The last link of a robot wrist needs a body that carries a circuit board, a socket and a force sensor, sealed to IP54, 3,000 a year, under 11 N m at peak and up to 16 N m when the joint's brake catches. Its datum is the face of the wrist's output flange, a 54 mm spigot that stands 7 mm back from there with eight radial M3 threads at 3.2 mm, the first at 22.5°, while the wrist's fixed end face lies 7.5 mm back. A rubber ring, 2 mm thick and Ø63 outside, covers the screws and presses a PTFE slide ring against that fixed face as the seal. Angles run anticlockwise as seen from the wrist. Toward the tool follow the 45 mm board, seated at 4.5 mm and touchable only under its three M2.5 screws (38 mm circle; 60°, 180°, 300°); an M8 x 0.5 socket at 10.5 mm and 0°, its shoulder 29.5 mm from the axis; the 58 mm sensor disc at 22 mm, with eight M3 screws on 52 mm, the first at 22.5°, and a 3 mm dowel at 90°; and the 63 mm tool flange at 33.6 mm, which carries a 1.5 mm O-ring on a 57.6 mm step and must stay free to move.

Nearly every interface is round and on one axis, so I turn the body from aluminium 6061-T6, mill the rest and anodise it. The outside is Ø63, flush with the tool flange.

- A collar 7.2 mm high and 2.5 mm thick slips over the wrist's spigot. Its eight holes are countersunk, and its outside is Ø59, so that the rubber ring over them ends flush with the body.
- The floor behind the board is milled open to Ø45, except for three lugs under the screws, 5 mm wide near the tip and flared by their 4.5 mm root radii to about 17 mm at the board's edge. That is more than the screws cover, so the board's copper must keep clear of the whole lug. Nothing else touches the board.
- The bore is Ø46 down to the sensor and Ø58 around it. That leaves a 6 mm ledge for the sensor's threads and dowel.
- A flat milled 29.5 mm from the axis seats the socket, with 6.5 mm of thread behind it.
- The Ø60 mouth squeezes the O-ring to 1.2 mm. The body ends at 33.2 mm, so a 0.4 mm seam keeps it off the moving flange.

CAD program (OpenSCAD, mm):

```openscad
// Tool housing. z = 0 is the face of the wrist's output flange, and z points back into the wrist: distances toward the tool are negative here.

$fn = 96;
eps = 0.01;

WRIST_3_LENGTH = 92.1;
GAP = 0.5;  // between faces that move past each other, and spare depth of the dowel hole
LEAD = 0.3;  // lead-in chamfer
RING_WALL = 2;
RING_GAP = 0.3;
DOWEL_D = 3;
DOWEL_LENGTH = 6;
CLEARANCE = 3.4;  // M3
SUNK_HEAD = 5.6;  // M3, DIN 965
HEAD_LAND = 0.1;
HEAD_SUNK = 0.2;

// Sizes of the wrist joint that this body is screwed to. flange_z counts from the joint's own origin, 52 mm behind this part's; collar_high and face_screw_z count from this part's.
d = 63;
out = 44.5;
band = 7.5;
collar_wall = 2.5;
face_n = 8;
r = d / 2;
collar_r = r - RING_WALL;
collar_high = band - RING_GAP;
spigot_r = collar_r - collar_wall;
face_screw_z = SUNK_HEAD / 2 + 0.4;
flange_z = -out - band;

TOOL_FACE = -WRIST_3_LENGTH - flange_z;
TOOL_PLATE = 6.5;
TOOL_SEAM = 0.4;
TOOL_SOCKET_Z = -10.5;
TOOL_BORE = 46;
TOOL_BOARD_Z = -4.5;
TOOL_BOARD_D = 45;
TOOL_BOARD_PCD = 38;
TOOL_BOARD_SCREWS = [60, 180, 300];
TOOL_LUG_D = 5;  // the board rests on a lug under each screw, where it has no copper
TOOL_LUG_ROOT = 4.5;
SENSOR_D = 58;
SENSOR_TOP = -22;
SENSOR_PCD = 52;
SENSOR_N = 8;
RIM_DOWEL = [0, SENSOR_PCD / 2];
TOOL_STEP = 2.2;
TOOL_MOUTH = 60;
SOCKET_M = 8;
SOCKET_SEAT = 29.5;
SOCKET_FLAT = 11;
TOOL_BACK = TOOL_FACE + TOOL_PLATE;

function xy(p) = [p[0], p[1]];
function toward(from, to, size) = from + (to - from) / norm(to - from) * size;

// A closed outline. A third number chamfers that corner.
module section(points) {
    n = len(points);
    polygon([
        for (k = [0 : n - 1])
            let (here = xy(points[k]), size = len(points[k]) > 2 ? points[k][2] : 0)
            each size > 0
                ? [for (m = [k + n - 1, k + 1]) toward(here, xy(points[m % n]), size)]
                : [here]
    ]);
}

// Countersunk holes round a collar.
module collar_holes() {
    sink_r = SUNK_HEAD / 2 + HEAD_LAND + HEAD_SUNK + 0.1;
    for (k = [0 : face_n - 1])
        rotate([0, 0, (k + 0.5) * 360 / face_n])
            translate([collar_r + 0.1, 0, face_screw_z])
                rotate([0, 90, 0]) {
                    translate([0, 0, -collar_wall - 1])
                        cylinder(h = collar_wall + 1, d = CLEARANCE);
                    translate([0, 0, 1 - sink_r])
                        cylinder(h = sink_r - 1, r1 = 1, r2 = sink_r);
                }
}

module tool_housing_profile() {
    end = TOOL_BACK + TOOL_SEAM;
    step_z = TOOL_BACK + TOOL_STEP + GAP;
    section([
        [r, end, LEAD],
        [r, 0, LEAD],
        // the collar, from its outer root over its end to its inner root
        [collar_r, 0],
        [collar_r, collar_high],
        [spigot_r, collar_high, 0.5],
        [spigot_r, 0],
        [15, 0],
        [15, TOOL_BOARD_Z],
        [TOOL_BORE / 2, TOOL_BOARD_Z],
        [TOOL_BORE / 2, SENSOR_TOP, LEAD],
        [SENSOR_D / 2, SENSOR_TOP],
        [SENSOR_D / 2, step_z, LEAD],
        [TOOL_MOUTH / 2, step_z],
        [TOOL_MOUTH / 2, end, LEAD]
    ]);
}

// Opens the floor between the lugs, clear of the board's tracks, vias and solder joints.
module tool_window() {
    offset(r = TOOL_LUG_ROOT)
        offset(delta = -TOOL_LUG_ROOT)
            difference() {
                circle(d = TOOL_BOARD_D, $fn = 180);
                for (angle = TOOL_BOARD_SCREWS)
                    rotate(angle)
                        hull()
                            for (side = [-1, 1])
                                translate([(TOOL_BOARD_D + side * (TOOL_BOARD_D - TOOL_BOARD_PCD)) / 2, 0])
                                    circle(d = TOOL_LUG_D);
            }
}

// A flat on the outside, with the socket's hole through the wall.
module socket() {
    translate([SOCKET_SEAT, 0, TOOL_SOCKET_Z]) {
        translate([0, -d / 2, -SOCKET_FLAT / 2])
            cube([3, d, SOCKET_FLAT]);
        translate([-10, 0, 0])
            rotate([0, 90, 0])
                cylinder(h = 10 + eps, d = SOCKET_M);
    }
}

difference() {
    rotate_extrude($fn = 192)
        tool_housing_profile();

    translate([0, 0, TOOL_BOARD_Z - eps])
        linear_extrude(height = -TOOL_BOARD_Z + 2 * eps)
            tool_window();

    collar_holes();
    socket();

    // sensor screws, straddling the x axis
    for (k = [0 : SENSOR_N - 1])
        rotate([0, 0, (k + 0.5) * 360 / SENSOR_N])
            translate([SENSOR_PCD / 2, 0, SENSOR_TOP - eps])
                cylinder(h = 8 + eps, r = 1.5);

    translate([RIM_DOWEL[0], RIM_DOWEL[1], SENSOR_TOP - eps])
        cylinder(h = DOWEL_LENGTH / 2 + GAP + eps, d = DOWEL_D);

    // board screws, through the lugs
    for (angle = TOOL_BOARD_SCREWS)
        rotate([0, 0, angle])
            translate([TOOL_BOARD_PCD / 2, 0, TOOL_BOARD_Z - 1])
                cylinder(h = -TOOL_BOARD_Z + 2, r = 1.25);
}
```
